We need the block that holds a driven wheel's fixed shaft and slides up and down with it. Take the shaft's axis as datum.

- Shaft: 16 mm round, with two upright flats 14 mm apart and 40.1 mm long between shoulders. The wheel's middle plane is 48 mm outboard of the middle of the flats.
- Clamp plate: 36 x 62 x 10 mm, lies across the shaft from above; two 6.6 mm holes, 19 mm ahead of and behind the axis.
- Guide tubes: two, upright, 45 mm ahead and behind. Their 18.04 mm seats run from 32 mm below the axis to a shoulder 7.7 mm above it.
- Springs: 26 mm outside, round each tube, standing at the shoulder's height.

Loads: 400 N upward at the wheel, 14 N m about the shaft. Indoor use; 1,600 a year.

The block has to grip a shaft against turning and hold two tubes parallel. I mill it from 6061-T6, with outline, slot and both tube seats in one set-up, so they stay true to each other.

It is 40 mm wide to fit between the shaft's shoulders, and 120 mm long, because the springs reach 58 mm from the middle. The slot is 14.05 mm wide and 15.7 mm deep. The 16 mm shaft therefore stands 0.3 mm proud and the plate clamps it, not the block.

The flats are only 7.75 mm high, so 14 N m presses on them with a couple of about 2.7 kN. Over half a flat, 3.9 x 40 mm, that is 17 MPa on average, well within the alloy.

The 18 mm seats give the tubes a 0.04 mm press fit. The M6 threads are 15 mm deep, with 24 mm of solid metal left under the slot.

The model, in OpenSCAD:

```openscad
// Wheel carrier. Its top lies on z = 0.

$fn = 96;

CORE = 5;
TAP_DEPTH = 15;  // of the blind M6 holes
DRILL_DEPTH = 19;
LEAD_IN = 0.5;
WHEEL_D = 170;
AXLE_D = 16;
AXLE_FLATS = 14;
ROD_Y = 45;
TUBE_SEAT = 18;
CARRIER = [40, 120, 39.7];
CARRIER_R = 8;
CARRIER_Z = 53;
CLAMP_PITCH = 38;
SIDES = [1, -1];
AXLE_Z = WHEEL_D / 2;
CARRIER_TOP = CARRIER_Z + CARRIER[2];
AXLE_SLOT = [AXLE_FLATS + 0.05, CARRIER_TOP - AXLE_Z + AXLE_D / 2];  // width and depth: the shaft stands 0.3 proud, so the plate clamps it
eps = 0.01;

// A hole from the top face down
module pin(d, length) {
    translate([0, 0, -length])
        cylinder(d = d, h = length + eps);
}

module tapped(d, depth, drilled) {
    pin(d, depth);
    pin(CORE, drilled);
}

module lead_in(d) {
    translate([0, 0, -LEAD_IN])
        cylinder(r1 = d / 2, r2 = d / 2 + LEAD_IN + eps, h = LEAD_IN + eps);
}

module carrier() {
    difference() {
        translate([0, 0, -CARRIER[2]])
            linear_extrude(CARRIER[2])
                offset(r = CARRIER_R)
                    square([CARRIER[0] - 2 * CARRIER_R, CARRIER[1] - 2 * CARRIER_R], center = true);

        translate([-CARRIER[0] / 2 - 1, -AXLE_SLOT[0] / 2, -AXLE_SLOT[1]])
            cube([CARRIER[0] + 2, AXLE_SLOT[0], AXLE_SLOT[1] + eps]);

        for (side = SIDES) {
            translate([0, side * ROD_Y, 0]) {
                pin(TUBE_SEAT, CARRIER[2] + eps);
                lead_in(TUBE_SEAT);
            }
            translate([0, side * CLAMP_PITCH / 2, 0]) {
                tapped(6, TAP_DEPTH, DRILL_DEPTH);
                lead_in(6);
            }
        }
    }
}

carrier();
```
